Tool half of a hand-operated robot tool changer; 600 a year. Datum: centre of the joint face, Z toward the robot, mm.

- Robot half: flat face; Ø50 H7 bore, free for 25.5, 1.2 × 45° lead-in.
- Steel bolt Ø17.96 along X at z = 14 crosses that bore and must clamp this part. Unlocked, it is Ø12.5 at |x| = 13.6 to 23.9.
- Locating pins Ø6 g6, 12 long: (-20, -22.8) round, (44, 25) diamond with 2 mm lands.
- Air studs Ø9.7, 5 long, seals Ø10.6: (30.6, ±25.7), (±6.8, ±37), (-24.5, 22.1), (-35.6, -14.7), (-30.6, -25.7). Each needs a G1/8 side port and a tool-side outlet; 6 bar.
- Tool: M8 screws on Ø80 at 60, 120, 240, 300°; Ø50 centring; Ø8 dowel at 150°.
- Sensor target: Ø4.525 shank, 7 long, at 150° on Ø80.
- Module: 40 wide, face x = 50, M4 at y = ±15, z = -9.
- Label: 21 × 6.4, on the -X wall.
- Static: 1,600 N pull, 300 N m bending, 465 N m torsion.
- Below the face: 22 mm at most.

Torsion sets the material. Pins 80 mm apart take 5.8 kN each, and the diamond's 2 mm lands press about 300 MPa into their hole. 7075-T6 stands that at low mass. It is milled from plate, which needs no die at this volume, and hard anodised for the sliding fits.

An 18 mm plate carries a Ø49.96 spigot, 25 mm high. A 30° cone leads it in, and its R1 root fillet clears the bore's lead-in, so the flat faces are the stop. A relief band keeps the spigot from jamming when it enters cocked.

The bolt passes through an Ø18 cross bore with a 13 mm mouth, 0.25 mm wider per side than the waists. This bore lies at z = 13.84, 0.16 mm below the bolt's axis, so the locked bolt pulls the faces together. Its rims have 30° lead-ins.

Ø10 sockets, 5.5 mm deep, squeeze the seals and leave 0.5 mm beyond the studs. Each meets a G1/8 port and an M5 outlet with an O-ring seat.

CAD program (build123d, mm):

```python
"""Adapter body. Here z = 0 is the tool face; the joint face, the brief's datum, lies at z = 18."""

from functools import cache
from math import cos, radians, sin, sqrt, tan
from build123d import *

def polar(radius, angle, about=(0, 0)):
    return (about[0] + radius * cos(radians(angle)), about[1] + radius * sin(radians(angle)))


HALF_WIDTH = 50
BOW_R = 150
HORN_X = 58
CORNER_R = 8
HORN_R = 10
EDGE = 0.5
HOLE_EDGE = 0.3
RECESS_W = 40.4
ADAPTER_H = 18
DRILL_POINT = 140
TAP_DRILL = {2: 1.6, 3: 2.5, 4: 3.3, 5: 4.2, 8: 6.8, 10: 8.5}
FLANGE_R = 40
FIXINGS = [polar(FLANGE_R, a) for a in (60, 120, 240, 300)]
CENTRING_D = 50  # H7 in both halves; the centring discs for robot and tool come with the installation
CENTRING_DEPTH = 6
DOWEL_AT, DOWEL_D = polar(FLANGE_R, 150), 8  # midway between two of the standard's six screws
DOWEL_DEPTH = 8
TOOL_THREAD, TOOL_CBORE_D, TOOL_CBORE_DEPTH = 8, 11, 6.8
MODULE_Y = 15
MODULE_THREAD, MODULE_THREAD_DEPTH, MODULE_DRILL_DEPTH = 4, 7, 9.5
MODULE_FROM_FACE = 9
LABEL_L = 21
LABEL_W = 6.4
LABEL_SEAT_DEPTH, LABEL_PLAY = 0.6, 0.3
SIDE_X, SIDE_Y, CORNER_PORT = 6.8, 37, 47.5
SIDE_SPOT, CORNER_SPOT, HORN_SPOT = 8.8, 14.3, 17.3
INNER_R, INNER_PORT = 33, 138  # channel 4 makes way for the dowel hole
CHANNELS = [
    (polar(FLANGE_R, 40), polar(FLANGE_R, 40), CORNER_PORT, HORN_SPOT),
    ((SIDE_X, SIDE_Y), polar(FLANGE_R, 80), 80, SIDE_SPOT),
    ((-SIDE_X, SIDE_Y), polar(FLANGE_R, 100), 100, SIDE_SPOT),
    (polar(INNER_R, INNER_PORT), polar(INNER_R, INNER_PORT), INNER_PORT, CORNER_SPOT + FLANGE_R - INNER_R),
    (polar(38.5, 202.5), polar(FLANGE_R, 202.5), 202.5, 9.7),
    (polar(FLANGE_R, 220), polar(FLANGE_R, 220), 180 + CORNER_PORT, CORNER_SPOT),
    ((-SIDE_X, -SIDE_Y), polar(FLANGE_R, 260), 260, SIDE_SPOT),
    ((SIDE_X, -SIDE_Y), polar(FLANGE_R, 280), 280, SIDE_SPOT),
    (polar(FLANGE_R, 320), polar(FLANGE_R, 320), 360 - CORNER_PORT, HORN_SPOT),
]
PORT_D = 9.728
PORT_DRILL = 8.8
PORT_FULL_THREAD, TAP_LEAD = 8, 1.8
PORT_THREAD_DEPTH = PORT_FULL_THREAD + TAP_LEAD
PORT_RUN_OUT = 1.5
SPOT_D, SPOT_CORNER = 15, 0.5
ADAPTER_PORT_Z = 9
PASSAGE_D, PASSAGE_PAST = 4, 1.5
CROSS_PASSAGE_D = 5
OUTLET_THREAD, OUTLET_THREAD_DEPTH = 5, 5.5
ORING_SEAT_D, ORING_SEAT_DEPTH = 8.8, 1.2  # 0.2 tight on a 6 x 1.5 O-ring, so the ring stays in
OUTLETS = [at for _, at, _, _ in CHANNELS]
SOCKETS = [at for at, _, _, _ in CHANNELS]
SOCKET_D, SOCKET_DEPTH, SOCKET_LEAD = 10, 5.5, 0.7
LEAD_ANGLE = 30
RUN = 0.04
SPIGOT_D, SPIGOT_H, SPIGOT_BORE = CENTRING_D - RUN, 25, 30
SPIGOT_CONE, SPIGOT_ROOT_R, SPIGOT_BORE_EDGE = 4, 1, 1
RELIEF_FROM, RELIEF_TO, RELIEF_DEPTH, RELIEF_RAMP = 15.5, 20.6, 0.45, 0.8
MOUTH_W, MOUTH_EDGE = 13, 1.2
BOLT_BORE, BOLT_Z = 18, 14
RIMS, RIM_LEAD = [(SPIGOT_D, 1), (SPIGOT_BORE, -1)], 0.6  # the keyhole's outer and inner rims
DRAW = 0.16
LOCATORS = [(-20, -22.8), (44, 25)]
LOCATOR_D = 6
TARGET_SEAT_D = 4.5
SPIGOT_TOP = ADAPTER_H + SPIGOT_H
KEYHOLE_Z = ADAPTER_H + BOLT_Z - DRAW
ON_BASE = (Align.CENTER, Align.CENTER, Align.MIN)


def wall_plane(angle, radius, z, about=(0, 0)):
    """A plane on a side wall: its z points out of the wall, its y up."""
    return Plane((*polar(radius, angle, about), z), x_dir=(*polar(1, angle + 90), 0), z_dir=(*polar(1, angle), 0))


ADAPTER_LABEL_PLANE = wall_plane(180, HALF_WIDTH - LABEL_SEAT_DEPTH, ADAPTER_H / 2)


def from_above(points, z):
    return [Location((x, y, z)) for x, y in points]


def from_below(points, z=0):
    return [Location((x, y, z), (180, 0, 0)) for x, y in points]


def point_length(d):
    return d / 2 / tan(radians(DRILL_POINT / 2))


def turned(profile):
    """The solid of a profile of (radius, z) about Z."""
    with BuildPart() as solid:
        with BuildSketch(Plane.XZ):
            with BuildLine():
                Polyline(*profile, close=True)
            make_face()
        revolve(axis=Axis.Z)
    return solid.part


def stepped_hole(*steps, edge=HOLE_EDGE, edge_angle=45, pointed=False):
    """The room of a hole that runs down from z = 0 in steps of (diameter, depth), with a chamfered mouth."""
    mouth = steps[0][0] / 2 + edge * tan(radians(edge_angle))
    profile, top = [(0, 0), (mouth, 0)] if edge else [(0, 0)], edge
    for d, depth in steps:
        profile += [(d / 2, -top), (d / 2, -depth)]
        top = depth
    return turned([*profile, (0, -top - pointed * point_length(steps[-1][0]))])


def sink(room, places):
    """Cuts a hole's room out of the piece being built, at each place."""
    add([place * room for place in places], mode=Mode.SUBTRACT)


def corners_at(sketch, *points):
    return [sketch.vertices().sort_by_distance((x, y, 0))[0] for x, y in points]


@cache
def plate_outline():
    """A square with three bowed sides and a straight one for the module."""
    with BuildSketch() as outline:
        with Locations((HORN_X, 0)):
            Rectangle(BOW_R, BOW_R, align=(Align.MAX, Align.CENTER))
        for angle in (0, 90, 270):
            with Locations(polar(BOW_R - HALF_WIDTH, angle)):
                Circle(BOW_R, mode=Mode.INTERSECT)
        fillet(outline.vertices().group_by(Axis.X)[0], CORNER_R)
        fillet(outline.vertices().group_by(Axis.X)[-1], HORN_R)
    return outline.sketch


def notched(outline, width):
    """An outline with a notch down to the module face."""
    with BuildSketch(mode=Mode.PRIVATE) as plate:
        add(outline)
        with Locations((HORN_X, 0)):
            Rectangle(2 * (HORN_X - HALF_WIDTH), width, mode=Mode.SUBTRACT)
    return plate.sketch


def port_plane(channel, z):
    """The spot face of a channel's port."""
    _, outlet, direction, spot = channel
    return wall_plane(direction, spot, z, outlet)


def port_depths(channel):
    """Depth of a port's tap drill under the spot face, and of the narrow passage on to a socket that lies further in."""
    to_socket = round(-port_plane(channel, 0).to_local_coords(Vector(channel[0])).Z, 1)
    if to_socket <= HORN_SPOT:
        return max(to_socket, PORT_THREAD_DEPTH + PORT_RUN_OUT), None
    return PORT_THREAD_DEPTH + PORT_RUN_OUT, to_socket + PASSAGE_PAST


def cut_ports(z):
    """Nine radial G1/8 ports in their spot faces."""
    with BuildPart(mode=Mode.PRIVATE) as spot_face:
        Cylinder(SPOT_D / 2, 2 * SPOT_D, align=ON_BASE)
        fillet(spot_face.edges().sort_by(Axis.Z)[0], SPOT_CORNER)
    for channel in CHANNELS:
        place = port_plane(channel, z).location
        drilled, passage = port_depths(channel)
        sink(spot_face.part, [place])
        sink(stepped_hole((PORT_D, PORT_THREAD_DEPTH), (PORT_DRILL, drilled), edge=0, pointed=True), [place])
        if passage:
            sink(stepped_hole((CROSS_PASSAGE_D, passage), edge=0, pointed=True), [place])


def outlet_hole(to_port):
    """An axial M5 outlet under its O-ring's seat."""
    return stepped_hole((ORING_SEAT_D, ORING_SEAT_DEPTH), (OUTLET_THREAD, OUTLET_THREAD_DEPTH),
                        (TAP_DRILL[OUTLET_THREAD], to_port), edge=0, pointed=True)


def cut_module_holes(z):
    room = stepped_hole((MODULE_THREAD, MODULE_THREAD_DEPTH), (TAP_DRILL[MODULE_THREAD], MODULE_DRILL_DEPTH), pointed=True)
    sink(room, [wall_plane(0, HALF_WIDTH, z, (0, y)).location for y in (-MODULE_Y, MODULE_Y)])


def label_seat():
    with BuildSketch(mode=Mode.PRIVATE) as seat:
        SlotOverall(LABEL_L + LABEL_PLAY, LABEL_W + LABEL_PLAY)
    return seat.sketch


def rim_lead(wall_d, way, turn, r):
    """The point at radius r on the lead-in of a keyhole rim, turn degrees from its lowest point. The rim lies on the +X half
    of the spigot's wall of that diameter, and opens toward way along X."""
    rim = sqrt(wall_d ** 2 - (BOLT_BORE * sin(radians(turn))) ** 2) / 2
    x = rim + way * ((r - BOLT_BORE / 2) / tan(radians(LEAD_ANGLE)) - RIM_LEAD)
    return Vector(x, r * sin(radians(turn)), KEYHOLE_Z - r * cos(radians(turn)))


def rim_room(wall_d, way):
    """What that lead-in takes away, from lip to lip."""
    sections = []
    for turn in range(-150, 151, 15):
        inner, outer = (rim_lead(wall_d, way, turn, BOLT_BORE / 2 + side * 1.5 * RIM_LEAD) for side in (-0.5, 1))
        sections.append(Face(Wire.make_polygon([inner, outer, (outer.X, inner.Y, inner.Z)])))
    with BuildPart(mode=Mode.PRIVATE) as room:
        loft(sections)
    return room.part


r, face = SPIGOT_D / 2, ADAPTER_H
with BuildPart() as body:
    # Plate with the module recess
    extrude(notched(plate_outline(), RECESS_W), amount=face)
    chamfer(body.edges().filter_by(Plane.XY), EDGE)

    # Spigot: root fillet, main land, relief band, short land, lead-in cone
    with BuildSketch(Plane.XZ) as spigot:
        Polygon((0, face - 1), (r + 2, face - 1), (r + 2, face), (r, face), (r, face + RELIEF_FROM),
                (r - RELIEF_DEPTH, face + RELIEF_FROM + RELIEF_RAMP), (r - RELIEF_DEPTH, face + RELIEF_TO - RELIEF_RAMP),
                (r, face + RELIEF_TO), (r, SPIGOT_TOP - SPIGOT_CONE),
                (r - SPIGOT_CONE * tan(radians(LEAD_ANGLE)), SPIGOT_TOP), (0, SPIGOT_TOP), align=None)
        fillet(corners_at(spigot, (r, face)), SPIGOT_ROOT_R)
    revolve(axis=Axis.Z)
    sink(stepped_hole((SPIGOT_BORE, SPIGOT_TOP), edge=SPIGOT_BORE_EDGE), from_above([(0, 0)], SPIGOT_TOP))

    # Keyhole: the cross bore, its chamfered mouth, and the lead-ins of its four rims
    with BuildSketch(Plane.YZ):
        with Locations((0, KEYHOLE_Z)):
            Circle(BOLT_BORE / 2)
            Rectangle(MOUTH_W, SPIGOT_TOP - KEYHOLE_Z, align=(Align.CENTER, Align.MIN))
        with Locations((0, SPIGOT_TOP - MOUTH_EDGE / 2)):
            Trapezoid(MOUTH_W + 2 * MOUTH_EDGE, MOUTH_EDGE, 45, rotation=180)
    extrude(amount=r + 1, both=True, mode=Mode.SUBTRACT)
    for wall_d, way in RIMS:
        sink(rim_room(wall_d, way), PolarLocations(0, 2))

    # Coupling face
    sink(stepped_hole((TOOL_CBORE_D, TOOL_CBORE_DEPTH)), from_above(FIXINGS, face))
    sink(stepped_hole((LOCATOR_D, face)), from_above(LOCATORS, face) + from_below(LOCATORS))
    sink(stepped_hole((TARGET_SEAT_D, face)), from_above([DOWEL_AT], face))

    # Tool face to ISO 9409-1-80-6-M8
    sink(stepped_hole((CENTRING_D, CENTRING_DEPTH), edge=EDGE), from_below([(0, 0)]))
    sink(stepped_hole((TOOL_THREAD, face)), from_below(FIXINGS))
    sink(stepped_hole((DOWEL_D, DOWEL_DEPTH)), from_below([DOWEL_AT]))

    # Air channels: socket, radial port and axial outlet
    sink(stepped_hole((SOCKET_D, SOCKET_DEPTH), (PASSAGE_D, face - ADAPTER_PORT_Z + PASSAGE_PAST),
                      edge=SOCKET_LEAD, edge_angle=LEAD_ANGLE, pointed=True), from_above(SOCKETS, face))
    cut_ports(ADAPTER_PORT_Z)
    sink(outlet_hole(ADAPTER_PORT_Z), from_below(OUTLETS))

    cut_module_holes(face - MODULE_FROM_FACE)
    extrude(ADAPTER_LABEL_PLANE * label_seat(), amount=1, mode=Mode.SUBTRACT)

result = body.part
```
